We need a plug-in tail for a cat toy car of 71 g. It carries the lure, and when the car lies on its back it must prop it up far enough for a driven wheel to grip.

It stands on a flat seat in the roof, 11.4 mm long by 12.5 across, that leans back 44° from level. Below the seat an upright socket, 4.0 mm fore and aft by 4.6 across with 1.2 mm corners, has its centre 0.6 mm ahead of the seat's centre. The socket's walls end 6.8 mm below that centre, with open space beneath. Its sizes are those at this lower end; it widens upward with 0.6° of draft a side.

The lure has a hook that closes round a 3 mm bar and must swing freely; allow for two lures of 2 g. The tail may rise 60 mm above its seat. Owners change it by hand, cats bite it, and it must bend without breaking. Plan for 200,000 a year, plus refills.

It has to be stiff enough to lift the car and soft enough to survive teeth. An injection-moulded TPE of 95 Shore A sits between rubber and hard plastic.

The rod leans back 21° and narrows from 3.8 to 3.5 mm. If the whole weight, 0.70 N, bears across the tip, the stress where the flare ends is 0.70 x 45 / 5.4 = 5.8 MPa. Whether that props the car well enough is for a test. At the root the rod flares to 11.6 mm, to spread the bending over the seat; it overhangs the seat's two ends by 0.1 mm.

The top is a ring of 3 mm bar, 20.4 mm outside, so lures can slide and swing. The rod widens into it over a flat neck.

The plug fills the socket and cannot turn. A 1.4 mm slot splits it into two prongs with 0.6 mm barbs, which catch under the socket's walls. The slot is wider than both barbs together, but the prongs run on 1.8 mm past the barbs' crests, and their tips swing further. With each crest pressed in by 0.6 mm, 4.9 mm from the slot's end, each tip moves 0.6 + 1.5 x 0.6 / 4.9 x 1.8 = 0.93 mm, so the two need 1.9 mm. A straight slot would be 0.5 mm short, and the barbs would pass only if the tips were squashed. So the slot widens from 1.4 mm at the crests to 2.0 mm at the tips.

CAD program (CadQuery, mm):

```python
"""Tail. z runs along the rod from the middle of its seat, 21 degrees back from upright; x points to the rear."""

import math
import cadquery as cq

REAR_X = -2.5
MID_Z = 22.5
BODY_R = 22
DRAFT = 0.6
SEAT_LEAN, SEAT_SUNK, TAIL_LEAN = 44, 0.75, 21
FLARE = [(0, 11.6, 44), (1, 8.2, 40), (2.3, 5.8, 33), (4.2, 4.4, 26), (7.5, 3.8, 21)]  # along the rod, diameter, lean
FLARE_EDGE, ROD_D, NECK_AT = 0.4, 3.5, 28.4
NECK = [(0, ROD_D, ROD_D), (2, 3.3, 3.9), (3.8, 2.9, 5.4), (5.7, 2, 8.4)]  # the rod spreads into the ring: along, thick, wide
RING_AT, RING_R, RING_WIRE = 42.2, 8.7, 3
PLUG_X, PLUG_Y, PLUG_R, PLUG_BACK, SOCKET_Z = 4, 4.6, 1.2, -0.6, 31
PLUG_BARB, PLUG_SLOT, TIP_SLOT, PRONG_L = 0.6, 1.4, 2, 4.5  # the tail and the lure come off by hand, to be changed
SLOPE = math.tan(math.radians(DRAFT))
SEAT_ANGLE = math.radians(SEAT_LEAN)
TAIL_ROOT = cq.Vector(REAR_X, 0, MID_Z) + cq.Vector(math.sin(SEAT_ANGLE), 0, math.cos(SEAT_ANGLE)) * (BODY_R - SEAT_SUNK)
TAIL = cq.Location(TAIL_ROOT, (0, TAIL_LEAN, 0))


def rounded(x, z, length, width, corner):
    return cq.Sketch().rect(length, width).vertices().fillet(corner).moved(cq.Location((x, 0, z)))


def tail_socket(x, root, tip):
    """These sizes at its tip, with draft toward its root."""
    grow = abs(tip - root) * SLOPE
    return (
        cq.Workplane("XY")
        .placeSketch(
            rounded(x, root, PLUG_X + 2 * grow, PLUG_Y + 2 * grow, PLUG_R + grow),
            rounded(x, tip, PLUG_X, PLUG_Y, PLUG_R),
        )
        .loft(ruled=True)
    )


def tail_plug():
    """The keyed plug, split into two barbed prongs that hold with about 15 N; it stands upright in the car."""
    x = TAIL_ROOT.x + PLUG_BACK
    barbs = cq.Workplane("XY").placeSketch(*[
        rounded(x, SOCKET_Z - drop, PLUG_X + 2 * along, PLUG_Y + 2 * wide, PLUG_R + along)
        for drop, along, wide in ((0, 0, 0), (0.4, 0, PLUG_BARB), (2.2, -0.5, -0.3))
    ]).loft(ruled=True)
    slot = cq.Workplane("XY", origin=(x, 0, SOCKET_Z)).box(2 * PLUG_X, PLUG_SLOT, 2 * PRONG_L)
    # the slot widens below the crests, so that the tips don't meet
    tip_slot = (
        cq.Workplane("YZ", origin=(x, 0, 0))
        .polyline([
            (-PLUG_SLOT / 2, SOCKET_Z - 0.4),
            (-TIP_SLOT / 2, SOCKET_Z - 2.2),
            (TIP_SLOT / 2, SOCKET_Z - 2.2),
            (PLUG_SLOT / 2, SOCKET_Z - 0.4),
        ])
        .close()
        .extrude(PLUG_X, both=True)
    )
    above_seat = (
        cq.Workplane(cq.Plane(cq.Location(TAIL_ROOT, (0, SEAT_LEAN, 0))))
        .rect(40, 40)
        .extrude(20)
    )
    plug = tail_socket(x, TAIL_ROOT.z + 5, SOCKET_Z).union(barbs).cut(slot).cut(tip_slot).cut(above_seat)
    return cq.Workplane(obj=plug.val().moved(TAIL.inverse))


seat = cq.Plane(cq.Location((0, 0, 0), (0, SEAT_LEAN - TAIL_LEAN, 0)))
lift = seat.zDir * FLARE_EDGE
flare_length, flare_end_d, _ = FLARE[-1]

flare_sections = []
for along, d, lean in FLARE:
    centre = lift * (1 - along / flare_length) + cq.Vector(0, 0, along)
    plane = cq.Plane(cq.Location(centre, (0, lean - TAIL_LEAN, 0)))
    flare_sections.append(cq.Workplane(plane).circle(d / 2).val())

neck_sections = []
for along, thick, wide in NECK:
    level = cq.Workplane("XY", origin=(0, 0, NECK_AT + along))
    section = level.circle(wide / 2) if thick == wide else level.ellipse(thick / 2, wide / 2)
    neck_sections.append(section.val())

rod = cq.Solid.makeCone(
    flare_end_d / 2, ROD_D / 2, NECK_AT - flare_length, cq.Vector(0, 0, flare_length), cq.Vector(0, 0, 1)
)
ring = cq.Solid.makeTorus(RING_R, RING_WIRE / 2, cq.Vector(0, 0, RING_AT), cq.Vector(1, 0, 0))

result = (
    cq.Workplane(seat)
    .circle(FLARE[0][1] / 2)
    .extrude(FLARE_EDGE)
    .union(cq.Workplane(obj=cq.Solid.makeLoft(flare_sections)))
    .union(cq.Workplane(obj=rod))
    .union(cq.Workplane(obj=cq.Solid.makeLoft(neck_sections)))
    .union(cq.Workplane(obj=ring))
    .union(tail_plug())
)
```
